- Holds the upper end of a landing leg against a drone's cross frame.
- The leg is a 16 mm tube with a 1 mm wall, pushed in from below. It can be replaced.
- Datum: the leg's axis, at the middle of the joint.
- The frame is a 2 mm upright plate, its face parallel to the leg's axis and 11 mm from it. Behind it is a 5 mm plate with two M4 threads, 24 mm apart along the leg.
- The M4 × 30 bolts come from the side away from the frame and also pass through the leg.
- Load: 200 N upward at the foot in a hard landing, 73 mm to the side of the datum and 48 mm further from the frame.
- Outdoor use.
- 200 a year, two on each aircraft.

The foot's load makes a moment of 200 N × 73 mm = 14.6 N m in the plane of the frame. Across bolts 24 mm apart that is about 610 N of shear on each. The foot also stands 11 + 48 = 59 mm from the frame's face. That adds 11.8 N m, which pulls on the bolts with less than 350 N. M4 carries both easily.

The block needs only flat faces, one bore and two cross holes, so I saw it from 22 mm square 6061 bar and drill it in a jig. Half of 22 mm is the 11 mm from axis to frame, so no face has to be milled.

The bore is 16.1 mm. The leg slides in by hand with little play, and 2.95 mm of wall remains at the thinnest place. Chamfers of 0.4 mm lead the tube in. A length of 44 mm holds the leg straight over nearly three diameters and leaves 10 mm of metal beyond each bolt's centre.

The cross holes are 4.5 mm. Block, frame and threaded plate add up to 29 mm, so a 30 mm bolt uses the whole thread.

CAD program (build123d, mm):

```python
"""Skid socket."""

from build123d import *

CLEAR = {3: 3.4, 4: 4.5, 5: 5.5, 6: 6.6}
SOCKET = 22
SOCKET_L = 44
SOCKET_PITCH = 24
SOCKET_BORE = 16.1
SIDES = (-1, 1)


def at(origin, axis=(0, 0, 1)):
    """A place whose z points along the axis."""
    return Plane(Vector(origin), z_dir=Vector(axis)).location


with BuildPart() as socket:
    with BuildSketch():
        RectangleRounded(SOCKET, SOCKET, 1)
        Circle(SOCKET_BORE / 2, mode=Mode.SUBTRACT)
    extrude(amount=SOCKET_L / 2, both=True)
    chamfer(socket.edges().filter_by(GeomType.CIRCLE).filter_by(lambda e: e.radius > 5), 0.4)
    with Locations(*[at((0, 0, k * SOCKET_PITCH / 2), (0, 1, 0)) for k in SIDES]):
        Cylinder(CLEAR[4] / 2, SOCKET, mode=Mode.SUBTRACT)

result = socket.part
```
